At each end of a 20 t workshop press's head, a front and a rear plate, both 9.53 mm thick, lap outside a pair of 6.35 mm uprights; this piece sets the uprights' inner faces 130 mm apart and lines the plates up with them while the head is built. Upright and plate share a slot 8.14 mm wide and 15.2 mm high, and from the slot's centre there is room for 30 mm downward, above the pump, and 45 mm upward, under a cover. The lap joints between plates and uprights carry the pressing force, 49 kN at each upright; the press is kept in damp rooms, and 3,000 pieces a year are needed.

The piece has to space and locate, so it is a flat plate with a tab at each end, laser-cut from 7.94 mm S355. The body is 130 mm long between its shoulders, which butt on the uprights' inner faces and set the gap without a gauge. At 36 mm high it leaves a 10.5 mm shoulder above and below each tab, and stays inside the room given.

The tabs are 15 mm high and run on through upright and head plate. Over both tabs the piece is 161.8 mm long, so they end flush with the plates' outer faces. With 0.2 mm of play in the slots, the plates can only go on in the right place.

The tabs are not meant to carry the press's force. 49,000 N on 7.94 x 15 mm would be 411 MPa in shear, more than S355 bears, so that stays with the welded laps. The spacer is welded in, and powder coated with the frame.

The model, in FreeCAD:

```python
"""Head spacer."""

import FreeCAD as App
import Part
from FreeCAD import Vector

MEDIUM = 6.35
THICK = 7.94
HEAVY = 9.53
LEG_GAP = 130
LEG_IN = LEG_GAP / 2
LEG_OUT = LEG_IN + MEDIUM
HEAD_T = HEAVY
HEAD_OUT = LEG_OUT + HEAD_T
TAB_H = 15
HEAD_SPACER_H = 36

body = Part.makeBox(THICK, LEG_GAP, HEAD_SPACER_H,
                    Vector(-THICK / 2, -LEG_IN, -HEAD_SPACER_H / 2))
# tabs through leg and head plate
tabs = Part.makeBox(THICK, 2 * HEAD_OUT, TAB_H,
                    Vector(-THICK / 2, -HEAD_OUT, -TAB_H / 2))
spacer = body.fuse(tabs).removeSplitter()

result = spacer
Part.show(result)
```
